Two rear wheels of a rolling ladder turn on one fixed shaft, which lies in a sleeve 717.5 mm long with a bore of 16.6 mm. The wheels have steel hubs with a 16 mm bore, are 63.5 mm wide and run centred 391 mm to each side of the middle; they need a little end play and must come off with hand tools, and nothing may stand out beyond 500 mm from the middle. A climber at one end of the platform puts about 1,600 N on one wheel, always with the ladder standing still; it is used indoors, and 1,000 are made a year.

Bright drawn S235 rod, 15.875 mm in diameter, runs in the 16 mm hubs as it comes, so it needs no turning. Each wheel's centre overhangs the sleeve by 32 mm: 1,600 x 32 = 51 N m, or about 131 MPa, against 235.

The rod is 876 mm long. A 4 mm cross hole, 428 mm from the middle at each end, takes a split pin behind a 3 mm washer. That leaves 0.5 mm of play on either side of the wheel, and about 10 mm of rod beyond the hole's centre. Pins come out with pliers, and the rod needs no thread.

Both ends have a 1 mm chamfer, so that the rod slides through sleeve and hubs. It is zinc plated, as a thick coat would fill the small clearance in the hubs.

The model, in CadQuery:

```python
"""Axle."""

import cadquery as cq

PIN_HOLE = 4
M16_WASHER = 3
PLAY = 0.5
WHEEL_W = 63.5
WHEEL_X = 391
AXLE_D = 15.875
AXLE_L = 876
ROD_CHAMFER = 1
AXLE_WASHER_X = WHEEL_X + WHEEL_W / 2 + PLAY
AXLE_PIN_X = AXLE_WASHER_X + M16_WASHER + PIN_HOLE / 2
diameter = AXLE_D
length = AXLE_L
pin_x = AXLE_PIN_X

rod = (
    cq.Workplane("XY")
    .circle(diameter / 2)
    .extrude(length / 2, both=True)
    .faces("<Z or >Z")
    .edges()
    .chamfer(ROD_CHAMFER)
)
pin_holes = (
    cq.Workplane("XZ")
    .pushPoints([(0, -pin_x), (0, pin_x)])
    .circle(PIN_HOLE / 2)
    .extrude(diameter, both=True)
)

result = rod.cut(pin_holes)
```
